- Closes the top of a welded box frame on a mobile wire saw and carries its hydraulic valve bank.
- Datum: x from the frame's centre plane, y rearward from the front plate's inner face, z up from the lower arm pins.
- Front and back plates: inner faces at y = 0 and 240, top edges at z = 250.
- A cross web under the deck ends at z = 230, at x = 0.
- Folded roof plates continue the top from x = -272 and x = 312, and rise outward from there.
- Valve bank: 45 kg, foot 480 × 170 mm and 10 mm thick. Four M10 × 20 screws at x = -200 and 240, y = 40 and 170, put in from above. The box is open below, where the arms enter, but nuts would sit some 400 mm up inside it, out of sight.
- Shocks in travel: 3 g. Outdoors, wet.
- 6 a year.

Nuts so far up inside the box would be a misery to hold, so the deck itself holds the threads. A 20 mm screw leaves 10 mm below the bank's foot. A 10 mm plate uses all of it: one diameter, or 6.7 turns of M10. At 3 g the bank weighs 1.3 kN, about 330 N a screw, so the thread sets the thickness and not the load.

I laser-cut the plate from S355, like the frame it is welded to, then drill and tap the four screw holes. The two drain holes are cut with the outline. It is 240 mm wide to meet both frame plates. Resting on the web, its top lies 10 mm below their edges, which leaves a ledge for a fillet weld along each side.

The length is 570 mm, from x = -265 to 305. That leaves a gap of about 7 mm to each roof plate for the weld, and 45 mm of deck beyond each end of the bank.

Both roofs slope down to the deck and the frame plates stand 10 mm above it, so on a plain plate rain could stand as deep as the bank's foot is thick. Two 12 mm holes drain it, one at each end, at x = -243 and 283, y = 120. They lie clear of the foot and of the end welds, and the water falls out through the open underside of the box.

The model, in FreeCAD:

```python
"""Frame deck. Here y is 180 mm more than in the brief, and z = 0 is the plate's middle plane, at z = 235 in the brief."""

import FreeCAD as App
import Part
from FreeCAD import Vector


def grid(dx, dy, about=(0, 0)):
    return [(about[0] + i * dx / 2, about[1] + j * dy / 2) for i in (-1, 1) for j in (-1, 1)]


FRONT_Y, REAR_Y, FACE_T = 170, 430, 10  # outer faces of frame and carriers
MID_Y, GAP = (FRONT_Y + REAR_Y) / 2, REAR_Y - FRONT_Y - 2 * FACE_T
DECK_ENDS = (-265, 305)
VALVE_AT = (20, 285)
VALVE_SCREWS = (440, 130)
DRAIN_D, DRAIN_X = 12, (-243, 283)  # between the valve bank's foot and the end welds

thickness = FACE_T
holes = [(10, grid(*VALVE_SCREWS, VALVE_AT)), (DRAIN_D, [(x, MID_Y) for x in DRAIN_X])]

piece = Part.makeBox(
    DECK_ENDS[1] - DECK_ENDS[0], GAP, thickness,
    Vector(DECK_ENDS[0], MID_Y - GAP / 2, -thickness / 2),
)
for diameter, centres in holes:
    for x, y in centres:
        piece = piece.cut(Part.makeCylinder(diameter / 2, 2 * thickness, Vector(x, y, -thickness)))

result = piece
Part.show(result)
```
